- One sheet of a servo motor's stator core; 124 sheets make a stack 43.4 mm long.
- Sizes in millimetres, from the shaft's axis.
- Rotor: ten poles, 32.3 across, up to 6,000 rpm; field in the gap about 1.0 T.
- Twelve coils, one to a tooth. Each is up to 3.3 thick a side, over a 0.2 liner. Finished neighbours have only liners between them, so no winding needle can pass.
- Aluminium shell, bore 56 JS6, slipped on warm. It must still grip after 75 K of warming, when it has gained 0.046 on the steel.
- End insulators: one oblong peg to a tooth, 2.4 across the tooth by 1, at radius 26.3.
- The sheets are joined by weld seams outside the stack.
- 7,440,000 a year.

With no lane for a needle, the teeth must be wound while they stand apart. Each sheet is therefore stamped as a ring whose yoke is lanced behind every slot. Eleven places keep a bridge of about 0.45 mm as a hinge, and the twelfth is cut through. The chain opens for winding, then rolls shut and is welded there.

The 33.2 bore leaves a gap of 0.45. One tooth gathers 8.7 mm of the bore's circumference at 1.0 T, so 5 mm of width runs at about 1.7 T. At 4 mm it would be 2.2 T, past saturation. Half a slot is 4.1 wide at the yoke, enough for liner and coil.

The outside is 56.09 ± 0.03, so at mean sizes 0.044 of grip is left in a hot motor. At the limits, the smallest core in the widest shell starts with 0.0505 and keeps 0.0045 when hot. With a band of ±0.04 it would start with 0.0405 and be 0.0055 loose. The model below is drawn at the mean size, with the band in a comment. Small grooves behind the teeth take the weld seams below the surface. M270-35A, 0.35 thick, limits losses at the 500 Hz of top speed.

The part in CadQuery (millimetres):

```python
"""Lamination. As it is stamped, and as it lies when rolled shut again. The yoke is lanced behind each slot, up to a hinge's thin bridge."""

import math
import cadquery as cq

BODY_BORE, SHRINK_FIT = 56, 0.09  # one bore takes the core and both brackets' spigots
TEETH = 12
SHEET_T = 0.35
CORE_OD = BODY_BORE + SHRINK_FIT  # within 0.03 either way: the smallest core still grips in the widest shell when hot
CORE_BORE = 33.2
TOOTH_W, TIP_BACK, YOKE_FLAT = 5, 17.5, 24.8  # the last two are measured from the axis, along a tooth
SLOT_OPENING, SLOT_R = 2.4, 0.4
HINGE_AT, HINGE_HOLE, SLIT, SEAM_GROOVE_D = 27.3, 0.6, 0.02, 1
HALF_PITCH = 180 / TEETH
FIRST_TOOTH = 90 + HALF_PITCH
PEG = (2.4, 1)
PEG_AT = 26.3


def tan(degrees):
    return math.tan(math.radians(degrees))


def turned(x, y, degrees):
    """The point (x, y) turned about the origin."""
    c, s = math.cos(math.radians(degrees)), math.sin(math.radians(degrees))
    return (x * c - y * s, x * s + y * c)


def cos(degrees):
    return math.cos(math.radians(degrees))


def tooth_edge(along, off):
    """Half the width of a tooth's share of the ring, that far from the axis and that far off the middle of each slot."""
    return along * tan(HALF_PITCH) - off / cos(HALF_PITCH)


TOOTH_ANGLES = [FIRST_TOOTH + 2 * HALF_PITCH * k for k in range(TEETH)]
SLOT_ANGLES = [a - HALF_PITCH for a in TOOTH_ANGLES]
HALF_SLOT = [
    turned(TIP_BACK, -tooth_edge(TIP_BACK, SLOT_OPENING / 2), HALF_PITCH),
    turned(TIP_BACK, -TOOTH_W / 2, HALF_PITCH),
    turned(YOKE_FLAT, -TOOTH_W / 2, HALF_PITCH),
]
SLOT_MOUTH, SLOT_END = CORE_BORE / 2 - 1, YOKE_FLAT / cos(HALF_PITCH)
SLOT_CORNERS = [
    (SLOT_MOUTH, -SLOT_OPENING / 2), *[(x, -y) for x, y in HALF_SLOT], (SLOT_END, 0),
    *HALF_SLOT[::-1], (SLOT_MOUTH, SLOT_OPENING / 2),
]

# only the corners wider than the opening are rounded
slot = (
    cq.Workplane("XY")
    .polyline(SLOT_CORNERS)
    .close()
    .extrude(SHEET_T)
    .edges("|Z")
    .filter(lambda e: abs(e.Center().y) > SLOT_OPENING / 2 + SLOT_R)
    .fillet(SLOT_R)
)

sheet = cq.Workplane("XY").circle(CORE_OD / 2).circle(CORE_BORE / 2).extrude(SHEET_T)
for angle in SLOT_ANGLES:
    sheet = sheet.cut(slot.rotate((0, 0, 0), (0, 0, 1), angle))

result = (
    sheet
    # slits, from inside each slot to its hinge
    .polarArray(YOKE_FLAT, SLOT_ANGLES[0], 360, TEETH)
    .rect(HINGE_AT - YOKE_FLAT, SLIT, centered=(False, True))
    .extrude(SHEET_T, combine="cut")
    .polarArray(HINGE_AT, SLOT_ANGLES[0], 360, TEETH)
    .circle(HINGE_HOLE / 2)
    .extrude(SHEET_T, combine="cut")
    .polarArray(HINGE_AT, SLOT_ANGLES[0], 360, 1)
    .rect(SEAM_GROOVE_D, HINGE_HOLE, centered=(False, True))  # no bridge: the chain's ends are welded here
    .extrude(SHEET_T, combine="cut")
    .polarArray(PEG_AT, FIRST_TOOTH, 360, TEETH)
    .slot2D(*PEG, angle=90)
    .extrude(SHEET_T, combine="cut")
    .polarArray(CORE_OD / 2, FIRST_TOOTH, 360, TEETH)
    .circle(SEAM_GROOVE_D / 2)
    .extrude(SHEET_T, combine="cut")
)
```
